A lamp board in a show drone's sealed light gives off up to 4 W, and this part must carry that heat to the open air while no surface in reach passes 60 °C on a 25 °C night. Take the light's centre and the body's flat wall as zero: the part rests on shoulders 9.5 mm up at (±18, ±21), where 3.8 mm spigots pass through it, and the 54 x 61 mm board lies over it on a soft pad. Round its edge it squeezes a 1.5 mm gasket cord, stretched round a 58 x 65 mm low wall, to 1.2 mm, and carries the seal of a 61 x 68 mm cover; a coax passes at the centre, a 4.6 x 9.6 mm sleeve at (24.7, 0) and a 3.8 mm moulding stub at (-8, 0). It works outdoors in dew and showers, and 40,000 a year are needed.

A flat plate would leave the heat inside the sealed light. I make it a pan: the face collects heat under the board, and the skirt brings it outside. The skirt offers about 21 cm² to the air. With the cover's share I estimate 8.7 K/W in flight, so 25 + 8.7 x 4 = 59.8 °C, only 0.2 °C under the limit, which a test must confirm. On the ground the air is still: at 60 °C the skirt sheds about 17 W/m²K x 0.0021 m² x 35 K = 1.2 W, and the cover less than the other 2.8 W, so there the light must turn down before it reaches 60 °C.

Aluminium 3003-H14 conducts well and draws in one stroke at 0.5 mm, so the part is stamped, then trimmed and pierced. White paint helps it to radiate.

The skirt has 1 degree of draft and stops 0.3 mm short of the body's wall, so the pan rests on its shoulders and not on its edge. Its inside squeezes the gasket cord by a fifth. The bend has an outer radius of 1.5 mm. The spigot holes are 4.1 mm, for 0.3 mm of clearance, and the stub's hole is 4.4 mm.

The part in FreeCAD (millimetres):

```python
"""Heat spreader. Takes a light's 3.2 to 4 W of heat out to 21 cm2 of skirt: with the cover's share 8.7 K/W in flight, or 53 to 59.8 C at full output on a 25 C night. The light turns down before it reaches 60 C"""

import math
import FreeCAD as App
import Part
from FreeCAD import Vector

CORNERS = [(-1, -1), (1, -1), (1, 1), (-1, 1)]  # signs of x and y at the four corners
DRAFT = 1
FACET_TOP = (36, 56)  # degrees round the outline at which a side stops and an end starts
COVER_HALF = (30.5, 34)
COVER_FULL = 3.2
LIGHT_SCREWS = (18, 21)
SPREADER, SPREADER_HIGH, SPREADER_BEND, SPREADER_OUT, SPREADER_GAP = 0.5, 10, 1.5, 0.2, 0.3  # a pan whose skirt stands in the open air under each cover's rim
LIGHT_RISE = SPREADER_HIGH - SPREADER
SPIGOT_D = 3.8
SPRUE_X = -8
SPRUE_RELIEF = 4.4
LEAD_X = 24.7
LEAD_SLOT = (5, 10)
COAX_HOLE = 4


def tan(degrees):
    return math.tan(math.radians(degrees))


def polar(r, degrees):
    return r * math.cos(math.radians(degrees)), r * math.sin(math.radians(degrees))


def square(x, y):
    return [(a * x, b * y) for a, b in CORNERS]


def squircle(half, z, inset=0):
    """The covers' rounded square, in eight edges: a side, a corner, an end, a corner and so on."""
    a, b = half[0] - inset, half[1] - inset

    def at(degrees):
        c, s = polar(1, degrees)
        r = (abs(c / a) ** COVER_FULL + abs(s / b) ** COVER_FULL) ** (-1 / COVER_FULL)
        return Vector(r * c, r * s, z)

    p, q = FACET_TOP
    marks = [-p, p, q, 180 - q, 180 - p, 180 + p, 180 + q, 360 - q, 360 - p]
    edges = []
    for u, v in zip(marks, marks[1:]):
        start, end = [at(t + 0.01) - at(t - 0.01) for t in (u, v)]
        curve = Part.BSplineCurve()
        curve.interpolate(Points=[at(u + (v - u) * k / 8) for k in range(9)], InitialTangent=start, FinalTangent=end)
        edges.append(curve.toShape())
    return Part.Wire(edges)


def frustum(*wires):
    return Part.makeLoft(list(wires), True, True)


def light_holes(screw):
    """Diameter and place of each round hole: for the four spigots, the coax and the moulding stub."""
    return [(screw, at) for at in square(*LIGHT_SCREWS)] + [(COAX_HOLE, (0, 0)), (SPRUE_RELIEF, (SPRUE_X, 0))]


def spreader_body(inset=0, past=0):
    """The heat spreader as a solid; z = 0 is the inside of its face. With an inset: its room. past: how far it runs on beyond the skirt's edge."""
    low, high = SPREADER_GAP - LIGHT_RISE - past, SPREADER - inset
    body = frustum(*(squircle(COVER_HALF, z, inset - SPREADER_OUT + (z + LIGHT_RISE) * tan(DRAFT)) for z in (low, high)))
    rim = [e for e in body.Edges if e.CenterOfMass.z > high - 0.01]
    return body.makeFillet(SPREADER_BEND - inset, rim)


pan = spreader_body().cut(spreader_body(SPREADER, 1))

holes = [Part.makeCylinder(d / 2, 4 * SPREADER, Vector(x, y, -2 * SPREADER)) for d, (x, y) in light_holes(SPIGOT_D + 0.3)]
slot = Part.makeBox(*LEAD_SLOT, 4 * SPREADER, Vector(LEAD_X - LEAD_SLOT[0] / 2, -LEAD_SLOT[1] / 2, -2 * SPREADER))
slot = slot.makeFillet(1, [e for e in slot.Edges if e.BoundBox.ZLength > SPREADER])
for hole in holes + [slot]:
    pan = pan.cut(hole)

result = pan
Part.show(result)
```
